This shaft centres a drone's rotor and holds it down against its own lift. The motor's torque goes straight from its outer bell into the propeller hub. Datum: underside of the lower bearing, z upward.

- Bearings with 15 mm bores at z = 0 to 9 and 30 to 39. Lift reaches the lower one from beneath, through a standard 15 × 1 mm circlip. A wave spring pushes the upper one upward with 100 N, which adds to the pull on the circlip.
- Rotor bell: aluminium, bore 18 mm, from z = 43 to 51, permanently fixed.
- The propeller hub lies on the bell, is 8 mm thick, and is centred by a 22 mm bore.
- The motor mount's floor is at z = -8.
- Lift: 225 N in hover, 440 N at most, at up to 3,800 rpm.
- Wet air with farm chemicals. 1,200 pieces a year.

Since the torque bypasses it, the shaft is shaped by lift and by running true. The bell is pulled upward, so the shaft has a head above it, 21.94 mm across and 3 mm high. That head also centres the hub. At the other end the circlip's groove, 14.3 mm across, passes the pull to the lower bearing. There the lift's 440 N and the spring's 100 N on 160 mm² make 3.4 MPa, which is very little for steel.

Below the head an 18.05 mm length is pressed into the bell. The step down to the journal seats on the upper bearing's inner ring. The journal is 15.01 mm, a light press in both bearings, and ends 4 mm below the lower one, clear of the mount.

I turn it from 420 stainless, which resists the wet and can still be hardened, here to 48 HRC. The fits are then ground, because hardening moves the steel by more than they allow.

The part in CadQuery (millimetres):

```python
"""Rotor shaft. The underside of the lower bearing, the brief's datum, is at z = 37 here."""

import cadquery as cq

CARRIER_TOP = 76
BEARING_ZS = (37, 67)
JOURNAL_D = 15.01
SHAFT_SEAT, SHAFT_HEAD, SHAFT_END, CLIP_GROOVE = 18, (22, 3), 33, (14.3, 1.1)
BELL_TOP = 88
LEAD = 0.5


def turned(profile):
    """Revolves (radius, z) points about z."""
    return cq.Workplane("XZ").polyline(profile).close().revolve(360, (0, 0, 0), (0, 1, 0))


SHAFT_PROFILE = [(JOURNAL_D / 2 - LEAD, SHAFT_END), (JOURNAL_D / 2, SHAFT_END + LEAD), (JOURNAL_D / 2, CARRIER_TOP), (SHAFT_SEAT / 2 - 0.3, CARRIER_TOP),
                 (SHAFT_SEAT / 2 + 0.025, CARRIER_TOP + 1), (SHAFT_SEAT / 2 + 0.025, BELL_TOP), (SHAFT_HEAD[0] / 2 - 0.03, BELL_TOP),
                 (SHAFT_HEAD[0] / 2 - 0.03, BELL_TOP + SHAFT_HEAD[1] - LEAD), (SHAFT_HEAD[0] / 2 - LEAD, BELL_TOP + SHAFT_HEAD[1])]

d, wide = CLIP_GROOVE
top = BEARING_ZS[0]
part = turned([(0, SHAFT_END), *SHAFT_PROFILE, (0, BELL_TOP + SHAFT_HEAD[1])])
part = part.cut(turned([(d / 2, top - wide), (9, top - wide), (9, top), (d / 2, top)]))

result = part
```
